Needed: 1,000 slim shafts a year that carry a robot's twist drive, 21 N m at about 1,900 rpm, through the middle of a hollow wrist shaft to a small mitre gear. Measured back from the wrist centre, the gear has a 12 mm bore, a 4 mm key and its shoulder at z 32, and is drawn on by an M4 end screw; a pair of 15 x 24 x 5 angular contact bearings lies at z 32 to 42 and a floating 15 x 21 x 4 bearing at z 96 to 100. The shaft goes in from the front through a 14.5 mm bore that runs from z 103 to 172, and must then enter a tube's 17-tooth, module 0.7 spline socket, which is bored 11 mm and has its mouth at z 176.5, and engage it at z 184 to 198, in grease.

The 14.5 mm bore rules this shaft: everything behind the tail bearing must pass it. The spline's tip is 13.3 mm and the plain length 14 mm, so 0.25 mm stays free on each side. I turn it from 42CrMo4 bar, 188 mm long, hob the spline and grind the seats.

The thinnest section is the 10 mm neck in front of the spline, where the hob runs out. There 16 x 21,000 / (π x 10³) = 107 MPa of shear, which hardened and tempered 42CrMo4 bears with a wide margin. A plain 10 mm nose beyond the spline finds the tube first.

The bearing pair seats against a 17.5 mm shoulder at z 42. The tail bearing's inner ring is pressed against a 16.6 mm shoulder at z 96, and its outer ring slides as the shaft warms. At the front the gear seat is 12.02 mm: the press carries the torque and the key backs it up. The end is tapped M4.

CAD program (build123d, mm):

```python
"""Twist stub."""

import math
from typing import NamedTuple
from build123d import *

LEAD_IN = 0.5  # chamfer on turned edges and bore mouths
TIGHT = 0.01  # of bearings and gears on their seats
PITCH = {3: 0.5, 4: 0.7, 5: 0.8, 6: 1, 8: 1.25, 10: 1.5, 12: 1.75, 16: 2, 20: 2.5}  # ISO 261
TAP_DRILL = {3: 2.5, 4: 3.3, 5: 4.2, 6: 5, 8: 6.8, 10: 8.5, 12: 10.2, 16: 14, 20: 17.5}
CLEARANCE = {3: 3.4, 4: 4.5, 5: 5.5, 6: 6.6, 8: 9, 10: 11, 12: 13.5, 16: 17.5, 20: 22}  # ISO 273, medium
COUNTERBORE = {3: 6.5, 4: 8, 5: 10, 6: 11, 8: 14.5, 10: 17.5, 12: 20, 16: 26}
WASHER = {6: (6.4, 11), 8: (8.4, 15)}


def facing(way, at=0):
    """The work plane that looks along an axis, at that coordinate. Its own axes: +X (y, z), -X (-y, z), +Y (z, x), -Y (x, z), +Z (x, y), -Z (x, -y)."""
    first, normal = {"+X": ((0, 1, 0), (1, 0, 0)), "-X": ((0, -1, 0), (-1, 0, 0)), "+Y": ((0, 0, 1), (0, 1, 0)),
                     "-Y": ((1, 0, 0), (0, -1, 0)), "+Z": ((1, 0, 0), (0, 0, 1)), "-Z": ((1, 0, 0), (0, 0, -1))}[way]
    return Plane(tuple(abs(n) * at for n in normal), first, normal)


ALONG_X = facing("+X")


def polar(radius, angle):
    return radius * math.cos(math.radians(angle)), radius * math.sin(math.radians(angle))


def oblong(u0, u1, v0, v1, r=0):
    return [(u0, v0, r), (u1, v0, r), (u1, v1, r), (u0, v1, r)]


class Holes(NamedTuple):
    """Like holes that enter at a work plane and run against its normal."""
    plane: Plane
    at: list
    d: float
    depth: float  # of the full diameter
    through: bool = False
    thread: float = 0  # major diameter
    thread_depth: float = 0
    pitch: float = 0
    sink_d: float = 0  # counterbore
    sink: float = 0
    reamed: bool = False

    def moved(self, place):
        return self._replace(plane=Plane(place * self.plane.location))

    @property
    def from_behind(self):
        """Through holes, as drilled from their far end."""
        plane = self.plane.offset(-self.depth)
        return self._replace(plane=Plane(plane.origin, plane.x_dir, -plane.z_dir), at=[(u, -v) for u, v in self.at], sink=0)

    @property
    def drill(self):
        return round(self.d - self.reamed * (0.2 if self.d <= 13 else 0.5), 1)

    def places(self, z=0):
        return [self.plane.location * Pos(u, v, z) for u, v in self.at]


class Bolts(NamedTuple):
    """A screwed joint. The plane is the joint's face, and looks toward the heads."""
    plane: Plane
    at: list
    size: int
    length: int
    grip: float  # from the face to the heads
    sink: float = 0  # depth of the counterbores
    nut: float = 0  # thickness of the second piece, if the hole goes through it
    washer: float = 0  # thickness of the washers, which is part of the grip

    def moved(self, place):
        return self._replace(plane=Plane(place * self.plane.location))

    def places(self, frame=Location()):
        return [frame * self.plane.location * Pos(u, v, self.grip) for u, v in self.at]

    @property
    def clear(self):
        top = self.grip + (self.sink or -self.washer)
        holes = Holes(self.plane.offset(top), self.at, CLEARANCE[self.size], top, True)
        return holes._replace(sink_d=WASHER[self.size][1] + 1 if self.washer else COUNTERBORE[self.size], sink=self.sink + self.washer) if self.sink else holes

    @property
    def for_nuts(self):
        """Plain holes in the second piece, which has nuts behind it."""
        return Holes(self.plane, self.at, CLEARANCE[self.size], self.nut, True)

    def nut_places(self, frame):
        return [frame * place for place in self.for_nuts.from_behind.places()]

    @property
    def tapped(self):
        pitch = PITCH[self.size]
        thread = math.ceil(self.length - self.grip + 1.6 * pitch)
        return Holes(self.plane, self.at, TAP_DRILL[self.size], self.nut or thread + 1.6 * pitch, bool(self.nut), self.size, self.nut or thread, pitch)


class Teeth(NamedTuple):
    """Involute teeth, 20 degrees, of a spur gear or a spline, from z0 to z1."""
    module: float
    count: int
    z0: float = 0
    z1: float = 0
    backlash: float = 0.03  # comes off each tooth

    @property
    def tip(self):
        return self.module * (self.count + 2)

    def between(self, z0, z1):
        return self._replace(z0=z0, z1=z1)


class Keyway(NamedTuple):
    """For a parallel key, on the +x side of a shaft, from z0 to z1."""
    shaft: float
    width: float
    depth: float
    z0: float
    z1: float


class Shaft(NamedTuple):
    """A turned piece along z. Outside and inside are read z, diameter, z, diameter, ..., z."""
    outside: tuple
    inside: tuple = ()
    teeth: tuple = ()
    keyways: tuple = ()
    thread: tuple = ()  # diameter, pitch, from, to
    holes: tuple = ()


TWIST_SPLINE = Teeth(0.7, 17)
GEAR_SEAT = 12 + 2 * TIGHT  # the press carries the torque of axis 6, and the keys only back it up
MITRE_FRONT, MITRE_KEYWAY = 13.89, Keyway(12, 4, 2.5, 17.5, 31.5)  # the small mitre gears' front face, from the cones' tip
MITRE_BOLT = Bolts(facing("-Z", 16), [(0, 0)], 4, 12, 18 - MITRE_FRONT)  # draws the gear against its shoulder, under a washer
STUB_SHOULDER = 42
STUB_TAIL = 96
TWIST_STUB = Shaft((16, GEAR_SEAT, 32.2, 15 + TIGHT / 2, STUB_SHOULDER, 17.5, 60, 16.6, STUB_TAIL, 15 + TIGHT / 2, STUB_TAIL + 4, 14, 176, 10, 184, TWIST_SPLINE.tip, 198, 10, 204), teeth=(TWIST_SPLINE.between(184, 198),), keyways=(MITRE_KEYWAY,), holes=(MITRE_BOLT.tapped,))


def corners(points):
    """For each corner (u, v, radius): where its rounding starts, its middle and its end, and the radius, positive for a left turn."""
    found = []
    for k, point in enumerate(points):
        here, before, after = (Vector(*p[:2]) for p in (point, points[k - 1], points[(k + 1) % len(points)]))
        r = point[2] if len(point) > 2 else 0
        a, b = (before - here).normalized(), (after - here).normalized()
        if not r:
            found.append((here, here, here, 0))
            continue
        half = math.acos(a.dot(b)) / 2
        found.append((here + a * (r / math.tan(half)), here + (a + b).normalized() * (r / math.sin(half) - r), here + b * (r / math.tan(half)), math.copysign(r, b.cross(a).Z)))
    return found


def outline(points):
    """The face inside a polygon with rounded corners."""
    edges, rounds = [], corners(points)
    for (start, middle, end, r), following in zip(rounds, rounds[1:] + rounds[:1]):
        if r:
            edges.append(Edge.make_three_point_arc(start, middle, end))
        if (following[0] - end).length > 1e-6:
            edges.append(Edge.make_line(end, following[0]))
    face = Face(Wire(edges))
    return face if face.normal_at().Z > 0 else outline(points[::-1])


def prism(points, z0, z1, plane=Plane.XY, draft=0):
    """An outline extruded from z0 to z1 of the plane; with draft it narrows toward z1."""
    with BuildPart() as part:
        extrude(plane.offset(z0) * outline(points), amount=z1 - z0)
        if draft:
            walls = [face for face in part.faces() if abs(face.normal_at().dot(plane.z_dir)) < 0.5]
            add(part.solid().draft(walls, plane.offset(z0) if z1 > z0 else -plane.offset(z0), draft), mode=Mode.REPLACE)
    return part.solid()


def turned(profile, plane=Plane.XY, at=(0, 0)):
    """A closed profile of (diameter, z, corner radius) revolved about the plane's normal."""
    with BuildPart() as part:
        revolve(Plane.XZ * outline([(p[0] / 2, *p[1:]) for p in profile]), Axis.Z)
    return plane.location * Pos(*at) * part.solid()


def drum(profile, plane=Plane.XY, at=(0, 0)):
    """A solid of revolution from its outside alone."""
    return turned([*([(0, profile[0][1])] if profile[0][0] else []), *profile, *([(0, profile[-1][1])] if profile[-1][0] else [])], plane, at)


def contour(steps, inside=False, lead_in=LEAD_IN):
    """(diameter, z) along a stepped outside or bore, with a chamfer on each edge that stands out."""
    spans, points, way = list(zip(steps[1::2], steps[0::2], steps[2::2])), [], -1 if inside else 1
    for k, (d, z0, z1) in enumerate(spans):
        for z, other, along in ((z0, k - 1, 1), (z1, k + 1, -1)):
            rise = way * (d - spans[other][0]) / 2 if 0 <= other < len(spans) else 9
            cut = lead_in if rise >= 2 * lead_in and d and z1 - z0 > 2 * lead_in else 0
            points += [(d - way * 2 * cut, z), (d, z + along * cut)][::along] if cut else [(d, z)]
    return [p for k, p in enumerate(points) if p not in points[:k]]


def stepped(outside, inside=(), plane=Plane.XY, lead_in=LEAD_IN):
    return turned(contour(outside, False, lead_in) + contour(inside or (outside[0], 0, outside[-1]), True, lead_in)[::-1], plane)


def drilled(*patterns):
    """What drill, tap, reamer and counterbore take out."""
    tools = []
    for h in patterns:
        profile = [(h.sink_d, 0), (h.sink_d, -h.sink)] if h.sink else []
        if h.thread:
            profile += [(h.thread, -h.sink), (h.thread, -h.thread_depth)]
        if h.depth > h.thread_depth:
            profile += [(h.d, -max(h.sink, h.thread_depth)), (h.d, -h.depth)]
        if not h.through:
            profile += [(h.drill, -h.depth), (h.drill, -h.depth - 1), (0, -h.depth - 1 - 0.3 * h.drill)] if h.reamed else [(0, -h.depth - 0.3 * h.d)]
        tool = drum(profile)
        tools += [place * tool for place in h.places()]
    return tools


def flank(module, count, backlash, radius):
    """Half the angle that an involute tooth fills at this radius."""
    base, involute = module * count / 2 * math.cos(math.radians(20)), lambda a: math.tan(a) - a
    return math.degrees((math.pi / 2 - backlash / module) / count + involute(math.radians(20)) - involute(math.acos(min(base / radius, 1))))


def toothed(teeth):
    """The section of a spur gear or spline, with a tooth on +x."""
    m, pitch = teeth.module, teeth.module * teeth.count / 2
    root = pitch - 1.25 * m
    foot = max(root, pitch * math.cos(math.radians(20)))
    spot = lambda k, side, radius: polar(radius, 360 * k / teeth.count + side * flank(m, teeth.count, teeth.backlash, radius))
    edges = []
    for k in range(teeth.count):
        for side in (-1, 1):
            edges.append(Edge.make_three_point_arc(*(spot(k, side, radius) for radius in (foot, pitch, pitch + m))))
            if foot > root:
                edges.append(Edge.make_line(spot(k, side, root), spot(k, side, foot)))
        edges += [Edge.make_line(spot(k, -1, pitch + m), spot(k, 1, pitch + m)), Edge.make_line(spot(k, 1, root), spot(k + 1, -1, root))]
    return Face(Wire(edges))


def key_shape(way, high):
    return prism(oblong(-way.width / 2, way.width / 2, way.z0, way.z1, way.width / 2), way.shaft / 2 - way.depth, way.shaft / 2 - way.depth + high, ALONG_X)


shaft = TWIST_STUB

with BuildPart() as part:
    add(stepped(shaft.outside, shaft.inside))
    for teeth in shaft.teeth:
        with BuildSketch(Plane.XY.offset(teeth.z0)):
            Circle(teeth.tip / 2 + 1)
            add(toothed(teeth), mode=Mode.SUBTRACT)
        extrude(amount=teeth.z1 - teeth.z0, mode=Mode.SUBTRACT)
    for way in shaft.keyways:
        add(key_shape(way, 2 * way.depth), mode=Mode.SUBTRACT)
    if shaft.holes:
        add(drilled(*shaft.holes), mode=Mode.SUBTRACT)

result = part.part
```
